This part closes the far side of a square vacuum chamber, together with most of its roof and floor. A narrower part closes the rest.

Datum: chamber axis; x back from the oven's front, y towards the far side.

The inside is 305 mm square. The other part's edges meet yours at y -30 on roof and floor. Yours butts on a front rim at x 47 and a back plate at x 488, and all joints are welded vacuum-tight. Pipes with 12 mm spigots enter at x 68, one, for the gauge, through the roof at y 0 and one through the far wall at mid-height. Two outside bands, 40 mm wide, support the walls at x 188 and 348. Flat heaters are clamped outside on the far wall, over 3 mm aluminium heat spreaders that wrap round the corners onto roof and floor, as far as y 45. Shelf rails are welded inside.

Load: full atmosphere outside, about 14 kN on the far wall, with the wall at up to 270 °C. Inside: water vapour, nitrogen, traces of solvent. We build 400 a year.

Heat, solvent and welding all point to 304 stainless. The sheet is laser-cut and takes two bends on the brake, so the far wall and both corners have no seam, and the heaters' spreaders lie on clean, flat metal.

The bands set the thickness. The widest bay, from rim to first band, is 121 mm: 0.5 × 0.1013 × 121² / 3² = 82 MPa with 3 mm sheet. Hot 304 yields at about 120 MPa, so it holds. The pipe holes lie in that bay and need a proof test.

The C is 311 mm high outside, with legs reaching 185.5 mm from the far face to the seam. It is 441 mm long, to butt squarely between rim and back. The inner bend radius is 3 mm, one thickness.

Both pipe holes are 12.2 mm, so a 12 mm spigot drops in with little gap for the weld to fill.

CAD program (CadQuery, mm):

```python
"""Far shell."""

import cadquery as cq

PORT_X = 68
HALF = 152.5
WALL = 3
RIM_X = 36
RIM_T = 11
BACK_X = 488
OUTER, SHELL_X, SEAM = HALF + WALL, RIM_X + RIM_T, -30  # the seams run along roof and floor, clear of heaters, spreaders and gauge pipe


def block(half, radius):
    """Block from the seam out to half, with its two long edges away from the seam rounded."""
    return (
        cq.Workplane("XY", origin=(SHELL_X, SEAM, 0))
        .box(BACK_X - SHELL_X, half - SEAM, 2 * half, centered=(False, False, True))
        .edges("|X and >Y")
        .fillet(radius)
    )


def port(plane, origin, d):
    """Cutter for a hole through the sheet that lies at this place."""
    return cq.Workplane(plane, origin=origin).circle(d / 2).extrude(7, both=True)


# sheet bent at an inside radius of its own thickness
shell = block(OUTER, 2 * WALL).cut(block(HALF, WALL))
shell = shell.cut(port("XZ", (PORT_X, HALF, 0), 12.2))
shell = shell.cut(port("XY", (PORT_X, 0, HALF), 12.2))

result = shell
```
